This piece carries a servo motor on its machine and holds the drive-end bearing; 5,000 a year. Measured rearward from the mounting face, it offers the machine a 110 mm spigot, 3 mm high, and four 10 mm holes on a 130 mm circle at 45 degrees. It holds a 20 x 28 x 6 mm shaft seal from 3 mm, and a 47 x 14 mm bearing from 14 mm with a 0.2 mm shim and a 1.75 mm circlip behind. At 46 mm it meets a 114 mm square housing with a 108 mm bore, an O-ring 105 x 1.5 and a 3 mm dowel; four M4 studs at 46.5 mm off centre both ways have nuts seated at 37 mm. Couplings may be drawn back to the mounting face. The bearing brings 950 N across and 335 N along the shaft, and 32 N m pass from housing to machine.

Flange and tie plate both stand out beyond the space that the nuts need, so the waist between them is an undercut. I die cast the piece in A380 with four slides round that waist, and turn the mounting face, spigot, seats and register.

The neck is an octagon, 112 mm across flats at the flange and tapering by 3.5 degrees toward the housing. Four of its flats face the corners, which leaves room there for nuts and a spanner. Inside it is cored to about 100 mm, so the wall behind the flats thins from 6 mm to about 3.5 mm.

The bearing load reaches the neck through a 4 mm web, stiffened in front by sixteen radial ribs about 2 mm thick at the crest. The bearing hub is 56 mm across, which leaves 3.2 mm of wall outside the circlip groove. The seal's hub stops 2 mm behind the mounting face, so a coupling drawn fully back runs free. The register has a groove for the O-ring.

The part in build123d (millimetres):

```python
"""Front shield. Flange face, spigot and ribbed dish are masked when it is painted."""

import math
from functools import cache
from build123d import *

BODY = 114
HALF = BODY / 2
BODY_FLAT = 42
BODY_CORNER_R = 19
PLATE_X = 37
HOUSING_X = 46
TIE = 46.5
TIE_POINTS = [(TIE, TIE), (-TIE, TIE), (-TIE, -TIE), (TIE, -TIE)]
SEAM = 0.4
STOCK = 0.5
SLIDE_DRAFT = 1.2
INNER_DRAFT = 1.5
POCKET_DRAFT = 3
REGISTER_D, REGISTER_PLAY, REGISTER_L = 108, 0.01, 6  # a transition fit, which centres the rotor in the stator
ORING_GROOVE_D, ORING_GROOVE_W, ORING_AT = 105.6, 2, 3
ROOM_R = 51
LEAD_IN = 0.5
DOWEL_D, DOWEL_L, DOWEL_IN, DOWEL_AT = 3, 8, 4, (31.5, -50.3)
DOWEL_TIGHT = 2.98
FLANGE, FLANGE_T, FLANGE_R, FLANGE_FLAT_R = 112, 8, 9, 61
BOLT_CIRCLE, BOLT_HOLE, BOLT_SINK_D = 130, 10, 10.6
SPIGOT_D, SPIGOT_H, SPIGOT_CHAMFER = 110, 3, 1
RING_GROOVE_R, RING_GROOVE_DEPTH = (45.5, 51.5), 6
BRIDGE_W, BRIDGE_H = 10, 1.5
DISH_R, DISH_DEPTH = 41.5, 9
HUB_R, HUB_X = 20, 2  # a coupling that is drawn against the shaft's shoulder clears the hub
RIBS, RIB_T, RIB_X, RIB_SWEEP = 16, 1.8, 2.8, 4.5
NECK_TAPER, NECK_CORNER_R, NECK_FILLET, NECK_RIB_T = 3.5, 8, 2, 3.5
WEB_X, RIM_WEB_X, BRIDGE_CORE_X, PLATE_RIM, PLATE_BOSS_FROM, PLATE_POCKET_DEPTH = 13, 9.5, 2, 2.2, 38.5, 5
FRONT_HUB_R, FRONT_HUB_END = 28, 32
FRONT_BEARING, FRONT_BEARING_X = (20, 47, 14, 28.6), 14  # 6204: bore, outside, width, inner ring
SHIM_T = 0.2
CIRCLIP_T, CIRCLIP_GROOVE_D, CIRCLIP_GROOVE_W = 1.75, 49.5, 1.85  # DIN 472 47
SEAL_D = 28
SEAL_W = 6
SEAL_X = 3
THROAT_D = 26
CIRCLIP_X = FRONT_BEARING_X + FRONT_BEARING[2] + SHIM_T
STUD_HOLE = 4.5
UP = (Align.CENTER, Align.CENTER, Align.MIN)


def polar(r, degrees):
    return r * math.cos(math.radians(degrees)), r * math.sin(math.radians(degrees))


def lean(length, degrees):
    return length * math.tan(math.radians(degrees))


def half_section(points, rounds=None):
    """A sketch to revolve about z, from (radius, z) corners; rounds maps a corner's index to its radius."""
    with BuildSketch(Plane.XZ) as sketch:
        Polygon(*points, align=None)
        for index, radius in (rounds or {}).items():
            fillet(sketch.vertices().sort_by_distance((*points[index], 0))[0], radius)
    return sketch.sketch


def to_axis(contour):
    """A turned contour, closed along the axis."""
    return half_section([(0, contour[0][1]), *contour, (0, contour[-1][1])])


def to_outside(contour):
    """The stock round a turned contour."""
    return half_section([(BODY, contour[0][1]), *contour, (BODY, contour[-1][1])])


def drafted(sketch, height, angle):
    """A sketch that lies square to z, extruded up or down, its sides leaning in by the draft angle."""
    up, prisms = (0, 0, math.copysign(1, height)), []
    for face in sketch.faces():
        with BuildPart() as prism:
            extrude(face, amount=abs(height), dir=up)
            sides = [f for f in prism.faces() if f.bounding_box().size.Z > abs(height) / 2]
            draft(sides, Plane(origin=face.center(), z_dir=up), angle)
        prisms += prism.solids()
    return prisms


def cored_pockets(sketch, depth, angle, radius=1):
    """The die steel that forms pockets: drafted, and rounded at the floor."""
    return [core.fillet(radius, core.edges().group_by(Axis.Z)[-1 if depth > 0 else 0]) for core in drafted(sketch, depth, angle)]


def body_outline(z=0, inset=0):
    """The square of the body, with a shallow arc across each corner."""
    with BuildSketch(Plane.XY.offset(z)) as sketch:
        with BuildLine():
            for turn in range(0, 360, 90):
                start, corner, end = (Vector(p).rotate(Axis.Z, turn) for p in ((HALF, -BODY_FLAT), (HALF, BODY_FLAT), (BODY_FLAT, HALF)))
                Line(start, corner)
                RadiusArc(corner, end, -BODY_CORNER_R)
        make_face()
        if inset:
            offset(amount=-inset, kind=Kind.INTERSECTION)
    return sketch.sketch


def plate_pockets(z):
    """Cored pockets in the tie plate, between the corner bosses and ribs that take the dowel."""
    with BuildSketch(Plane.XY.offset(z)) as sketch:
        Rectangle(BODY - 2 * PLATE_RIM, BODY - 2 * PLATE_RIM)
        Circle(REGISTER_D / 2 + 1, mode=Mode.SUBTRACT)
        with GridLocations(2 * DOWEL_AT[0], 0, 2, 1):
            Rectangle(2 * DOWEL_D, BODY, mode=Mode.SUBTRACT)
        with GridLocations(0, 2 * DOWEL_AT[0], 1, 2):
            Rectangle(BODY, 2 * DOWEL_D, mode=Mode.SUBTRACT)
        with GridLocations(2 * PLATE_BOSS_FROM + 30, 2 * PLATE_BOSS_FROM + 30, 2, 2):
            Rectangle(30, 30, mode=Mode.SUBTRACT)
        fillet(sketch.vertices(), 1.3)
    return sketch.sketch


def register_contour(z, way):
    """A male register that stands on the face at z, with its lead-in."""
    r = (REGISTER_D - REGISTER_PLAY) / 2
    return [(r, z), (r, z + way * (REGISTER_L - LEAD_IN)), (r - LEAD_IN, z + way * REGISTER_L), (ROOM_R - 1, z + way * REGISTER_L)]


def groove(r0, r1, z0, z1):
    return half_section([(r0, z0), (r1, z0), (r1, z1), (r0, z1)])


def oring_groove(z):
    return groove(ORING_GROOVE_D / 2, HALF, z - ORING_GROOVE_W / 2, z + ORING_GROOVE_W / 2)


def face_at(origin, normal):
    return Plane(origin=origin, z_dir=normal)


FRONT_FACE = [(SPIGOT_D / 2, 0), (SPIGOT_D / 2, SPIGOT_CHAMFER - SPIGOT_H), (SPIGOT_D / 2 - SPIGOT_CHAMFER, -SPIGOT_H), (DISH_R - 1, -SPIGOT_H)]
FRONT_SEAT = [(FRONT_BEARING[1] / 2 + LEAD_IN, FRONT_HUB_END), (FRONT_BEARING[1] / 2, FRONT_HUB_END - LEAD_IN), (FRONT_BEARING[1] / 2, FRONT_BEARING_X), (THROAT_D / 2, FRONT_BEARING_X), (THROAT_D / 2, SEAL_X)]
SEAL_SEAT = [(SEAL_D / 2 + LEAD_IN, HUB_X), (SEAL_D / 2, HUB_X + 2 * LEAD_IN), (SEAL_D / 2, SEAL_X + SEAL_W)]
FRONT_SHUT_Z = SEAL_X + SEAL_W + 1
BOLT_POINTS = [polar(BOLT_CIRCLE / 2, a) for a in range(45, 360, 90)]


@cache
def front_shield_casting():
    nose, tail, hub_end, seat_r = -SPIGOT_H - STOCK, HOUSING_X + REGISTER_L + STOCK, FRONT_HUB_END + STOCK, FRONT_BEARING[1] / 2 - STOCK
    with BuildPart() as casting:
        # Flange, its back drafted for the slides
        with BuildSketch(Plane.XY.offset(-STOCK)):
            RectangleRounded(FLANGE, FLANGE, FLANGE_R)
        extrude(amount=FLANGE_T + STOCK)
        revolve(half_section([(FLANGE_FLAT_R, FLANGE_T), (FLANGE, FLANGE_T - lean(FLANGE - FLANGE_FLAT_R, SLIDE_DRAFT)), (FLANGE, FLANGE_T)]), Axis.Z, mode=Mode.SUBTRACT)
        # Octagonal neck, coved into the tie plate
        with BuildSketch(Plane.XY.offset(FLANGE_T), mode=Mode.PRIVATE) as neck:
            RegularPolygon(FLANGE / 2, 8, major_radius=False, rotation=22.5)
            fillet(neck.vertices(), NECK_CORNER_R)
        extrude(neck.sketch, amount=-1)
        add(drafted(neck.sketch, PLATE_X - FLANGE_T + 1, NECK_TAPER))
        extrude(body_outline(PLATE_X), amount=HOUSING_X - SEAM - PLATE_X)
        add(drafted(body_outline(HOUSING_X - SEAM), SEAM + STOCK, 45))
        fillet(casting.faces().filter_by(Plane.XY).filter_by_position(Axis.Z, PLATE_X - 0.1, PLATE_X + 0.1)[0].inner_wires()[0].edges(), NECK_FILLET)
        add(cored_pockets(plate_pockets(HOUSING_X + STOCK), -PLATE_POCKET_DEPTH - STOCK, 4, 0.6), mode=Mode.SUBTRACT)
        for turn in range(0, 360, 90):
            with BuildSketch(Plane.XZ.rotated((0, 0, turn))):
                Polygon((ROOM_R, FLANGE_T), (FLANGE / 2, FLANGE_T), (HALF, PLATE_X), (ROOM_R, PLATE_X), align=None)
            extrude(amount=NECK_RIB_T / 2, both=True)
        # Spigot and register
        revolve(to_axis([(SPIGOT_D / 2 + STOCK - 0.1, nose), (SPIGOT_D / 2 + STOCK, -STOCK)]), Axis.Z)
        revolve(to_axis([(REGISTER_D / 2 + STOCK + 0.1, HOUSING_X + STOCK), (REGISTER_D / 2 + STOCK - 0.1, tail)]), Axis.Z)
        # Room behind the web, round the bearing hub
        revolve(half_section([
            (0, FRONT_SHUT_Z), (THROAT_D / 2 - STOCK - 0.1, FRONT_SHUT_Z), (THROAT_D / 2 - STOCK, WEB_X - 1), (seat_r - 3.1, WEB_X - 1), (seat_r - 3, FRONT_BEARING_X + STOCK),
            (seat_r - 0.3, FRONT_BEARING_X + STOCK), (seat_r + 0.2, hub_end), (FRONT_HUB_R, hub_end), (FRONT_HUB_R + 0.7, WEB_X),
            (DISH_R, WEB_X), (RING_GROOVE_R[0], RIM_WEB_X), (ROOM_R - lean(tail - RIM_WEB_X, INNER_DRAFT), RIM_WEB_X), (ROOM_R, tail), (0, tail)], {2: 0.6, 3: 0.6, 4: 0.6, 5: 0.6, 8: 2, 9: 2, 10: 2, 11: 1.5}), Axis.Z, mode=Mode.SUBTRACT)
        # Ribbed dish: pockets between the ribs, whose crests sweep up to the inner ring
        with BuildSketch(Plane.XY.offset(nose)) as pocket:
            Circle(DISH_R)
            Circle(HUB_R - 0.3, mode=Mode.SUBTRACT)
            apex = RIB_T / 2 / math.sin(math.pi / RIBS) - 1
            Polygon((apex, 0), (HALF, -lean(HALF - apex, 180 / RIBS)), (HALF, lean(HALF - apex, 180 / RIBS)), align=None, mode=Mode.INTERSECT)
            fillet(pocket.vertices(), 1.8)
        with BuildPart(mode=Mode.PRIVATE) as core:
            extrude(pocket.sketch, amount=DISH_DEPTH - nose, taper=POCKET_DRAFT)
            fillet(core.edges().group_by(Axis.Z)[-1], 0.8)
        with PolarLocations(0, RIBS):
            add(core.part, mode=Mode.SUBTRACT)
        revolve(half_section([
            (0, nose), (DISH_R + 0.2, nose), (DISH_R - 0.3, RIB_X), (HUB_R, RIB_X), (HUB_R - 0.1, HUB_X - STOCK), (SEAL_D / 2 - STOCK + 0.2, HUB_X - STOCK),
            (SEAL_D / 2 - STOCK - 0.1, SEAL_X + SEAL_W - STOCK), (THROAT_D / 2 - STOCK, SEAL_X + SEAL_W - STOCK), (THROAT_D / 2 - STOCK - 0.1, FRONT_SHUT_Z), (0, FRONT_SHUT_Z)],
            {2: RIB_SWEEP}), Axis.Z, mode=Mode.SUBTRACT)
        # Ring groove, crossed by a low bridge toward each corner
        inner, outer = RING_GROOVE_R
        slope = lean(RING_GROOVE_DEPTH - nose, POCKET_DRAFT)
        with BuildPart(mode=Mode.PRIVATE) as ring:
            revolve(half_section([(inner, nose), (outer, nose), (outer - slope, RING_GROOVE_DEPTH), (inner + slope, RING_GROOVE_DEPTH)], {2: 1, 3: 1}), Axis.Z)
            with BuildSketch(Plane.XY.offset(RING_GROOVE_DEPTH + 1)):
                with PolarLocations(outer, 4, 45):
                    Rectangle(20, BRIDGE_W + 1)
            extrude(amount=-(RING_GROOVE_DEPTH + 1 + BRIDGE_H), taper=POCKET_DRAFT, mode=Mode.SUBTRACT)
        add(ring.part, mode=Mode.SUBTRACT)
        # Each bridge is cored from behind; tie holes and flange holes are cored through
        with BuildSketch(Plane.XY.offset(WEB_X), mode=Mode.PRIVATE) as bridges:
            with PolarLocations(inner + 1.7, 4, 45):
                SlotOverall(BRIDGE_W - 3, 5, rotation=90)
        add(cored_pockets(bridges.sketch, BRIDGE_CORE_X - WEB_X, POCKET_DRAFT), mode=Mode.SUBTRACT)
        with Locations(*[(*p, PLATE_X) for p in TIE_POINTS]):
            Cone(STUD_HOLE / 2, STUD_HOLE / 2 + lean(tail - PLATE_X, POCKET_DRAFT), tail - PLATE_X, align=UP, mode=Mode.SUBTRACT)
        with Locations(*[(*p, -STOCK) for p in BOLT_POINTS]):
            Cone(BOLT_HOLE / 2 - 0.3, BOLT_HOLE / 2 - 0.3 - lean(FLANGE_T + STOCK, POCKET_DRAFT), FLANGE_T + STOCK, align=UP, mode=Mode.SUBTRACT)
    return casting.part


DOWEL_DEPTH = DOWEL_L - DOWEL_IN + 2

with BuildPart() as shield:
    add(front_shield_casting())
    revolve(to_outside([*FRONT_FACE, (DISH_R - 1, -SPIGOT_H - 1)]), Axis.Z, mode=Mode.SUBTRACT)
    revolve(to_axis([(HUB_R + 1, 0), (HUB_R + 1, HUB_X), *SEAL_SEAT]), Axis.Z, mode=Mode.SUBTRACT)
    revolve(to_outside([*register_contour(HOUSING_X, 1), (ROOM_R - 1, HOUSING_X + REGISTER_L + 1)]), Axis.Z, mode=Mode.SUBTRACT)
    revolve(oring_groove(HOUSING_X + ORING_AT), Axis.Z, mode=Mode.SUBTRACT)
    revolve(to_axis([(FRONT_HUB_R + 1, FRONT_HUB_END + 1), (FRONT_HUB_R + 1, FRONT_HUB_END), *FRONT_SEAT]), Axis.Z, mode=Mode.SUBTRACT)
    revolve(groove(0, CIRCLIP_GROOVE_D / 2, CIRCLIP_X + CIRCLIP_T - CIRCLIP_GROOVE_W, CIRCLIP_X + CIRCLIP_T), Axis.Z, mode=Mode.SUBTRACT)
    with Locations(*[face_at((*p, 0), (0, 0, -1)) for p in BOLT_POINTS]):
        CounterSinkHole(BOLT_HOLE / 2, BOLT_SINK_D / 2, FLANGE_T, 90)
    with Locations((*DOWEL_AT, HOUSING_X)):
        Hole(DOWEL_TIGHT / 2, DOWEL_DEPTH)

result = shield.part
```
